- Front half of the sealed shell round a drone's cameras. It holds their windows.
- Datum: the ball's centre; x sideways, y aft, z up. Outer radius 86 mm, joint with the rear half at y = 0. Arms stand beside it at x = ±62.
- Flat panes, 2 mm thick, square to the ball's radius, centred on these (x, z) points of its front: 56 mm round at (26, 16); 58 mm round with a flat 23 mm above its middle at (-22, -26); 11 mm round at (-42, 8); 19 × 30 mm, upright and with 4 mm corners, at (-20, 20).
- The arms' bearing cups, 54 mm round, enter along x through lip seals of 54 × 60 × 4 mm, half in each shell.
- The rear half brings two 2.9 mm tapping screws forward at x = 0, z = ±75, as far as y = -6.5. Their heads stand in wells that are open to the weather.
- Wind: 750 Pa. Rain, dust, -20 to 50 °C.
- Required: 60 a year.

Four flat panes in a ball set the shape. A 58 mm pane whose rim is flush lies 5 mm under the ball's crown, and its seat lies 7.1 mm under it. No even wall of sensible weight is that thick. So the wall is 3.5 mm, and each window has its own ring behind it. Printing in PA12 adds those rings at four different angles without a tool.

Each pocket is 0.15 mm larger than its pane all round. The pane is glued to a ledge that reaches 1.5 mm under its edge, so wind presses the glass on to its seat.

The flat sides stand at x = ±61, 1 mm from the arms, and are 2 mm thick. Each has half of a 60 mm seat for the lip seal, 4 mm deep, with a shoulder behind it. Two bosses at z = ±75 take the screws from the rear half, so no screw shows in front. Their pilot holes end 8 mm deep in the 11 mm bosses: that clears the screw's point by 1.5 mm and leaves 3 mm of boss closed. Holes right through would open into the sealed room, and only the thread would keep out rain that gets under a screw's head. The joint is closed with sealant, also on the bosses' faces all round each pilot hole, where that rain reaches the joint, and the outside is painted.

The model, in CadQuery:

```python
"""Drum front."""

import math
import cadquery as cq

LAP = 0.1  # adhesive between a pane and its seat
BALL_R = 86
DRUM_X = 61
WINDOWS = {"Daylight": (26, 16, 56), "Infrared": (-22, -26, 58), "Spotter": (-42, 8, 11), "Rangefinder": (-20, 20, (19, 30))}
GLASS = 2
FRONT_WALL = 3.5
REAR_WALL = 2
DRUM_SCREW_Z = 75
INFRARED_FLAT, TILT_SEAL = 23, (54, 60, 4)  # the pane's flat top, from its middle
TAPPING_PILOT = 2.3


def window_plan(name, grow=0.0):
    size = WINDOWS[name][2]
    if name == "Rangefinder":
        return cq.Sketch().rect(size[0] + 2 * grow, size[1] + 2 * grow).vertices().fillet(4 + grow).reset()
    plan = cq.Sketch().circle(size / 2 + grow)
    if name == "Infrared":
        plan = plan.push([(0, INFRARED_FLAT + grow + 20)]).rect(80, 40, mode="s").reset()
    return plan


def window_place(name):
    """The outer face of a flat pane, square to the ball's radius and flush with the ball at its rim."""
    x, z, size = WINDOWS[name]
    out = cq.Vector(x, -math.sqrt(BALL_R ** 2 - x * x - z * z), z).normalized()
    rim = math.hypot(size[0] / 2 - 4, size[1] / 2 - 4) + 4 if name == "Rangefinder" else size / 2
    return cq.Plane(out * math.sqrt(BALL_R ** 2 - rim ** 2), cq.Vector(0, 0, 1).cross(out), out)


def drum_front(wall):
    """The half of the drum toward -y, with its two screw bosses and a seat for a lip seal at each side."""
    bore, outside, wide = TILT_SEAL
    inner_r, inner_x = BALL_R - wall, DRUM_X - REAR_WALL
    outer_z = math.sqrt(BALL_R ** 2 - DRUM_X ** 2)
    inner_z = math.sqrt(inner_r ** 2 - inner_x ** 2)
    lip_x, seat_x = DRUM_X - wide, DRUM_X - wide - 1.5
    lip_z, seal_z, seat_z = bore / 2 + 1, outside / 2, outside / 2 + 2
    half = (
        cq.Workplane("XZ")
        .moveTo(DRUM_X, seal_z)
        .lineTo(DRUM_X, outer_z)
        .threePointArc((0, BALL_R), (-DRUM_X, outer_z))
        .lineTo(-DRUM_X, seal_z)
        .lineTo(-lip_x, seal_z)
        .lineTo(-lip_x, lip_z)
        .lineTo(-seat_x, lip_z)
        .lineTo(-seat_x, seat_z)
        .lineTo(-inner_x, seat_z)
        .lineTo(-inner_x, inner_z)
        .threePointArc((0, inner_r), (inner_x, inner_z))
        .lineTo(inner_x, seat_z)
        .lineTo(seat_x, seat_z)
        .lineTo(seat_x, lip_z)
        .lineTo(lip_x, lip_z)
        .lineTo(lip_x, seal_z)
        .close()
        .revolve(180, (0, 0, 0), (1, 0, 0))
    )
    low, high = DRUM_SCREW_Z - 5, BALL_R - 1.2
    bosses = (
        cq.Workplane("XZ")
        .pushPoints([(0, k * (low + high) / 2) for k in (1, -1)])
        .rect(10, high - low)
        .extrude(11)
    )
    return half.union(bosses)


part = drum_front(FRONT_WALL)
seats = {name: cq.Workplane(window_place(name)).workplane(offset=-GLASS - LAP) for name in WINDOWS}
for name, seat in seats.items():
    part = part.union(seat.workplane(offset=1).placeSketch(window_plan(name, 2)).extrude(-3, combine=False))
for name, seat in seats.items():
    part = part.cut(seat.placeSketch(window_plan(name, 0.15)).extrude(10, combine=False))
    part = part.cut(seat.placeSketch(window_plan(name, -1.5)).extrude(-5, combine=False))

pilots = (
    cq.Workplane("XZ")
    .pushPoints([(0, DRUM_SCREW_Z), (0, -DRUM_SCREW_Z)])
    .circle(TAPPING_PILOT / 2)
    .extrude(8)  # blind, to keep rain out of the sealed room
)

result = part.cut(pilots)
```
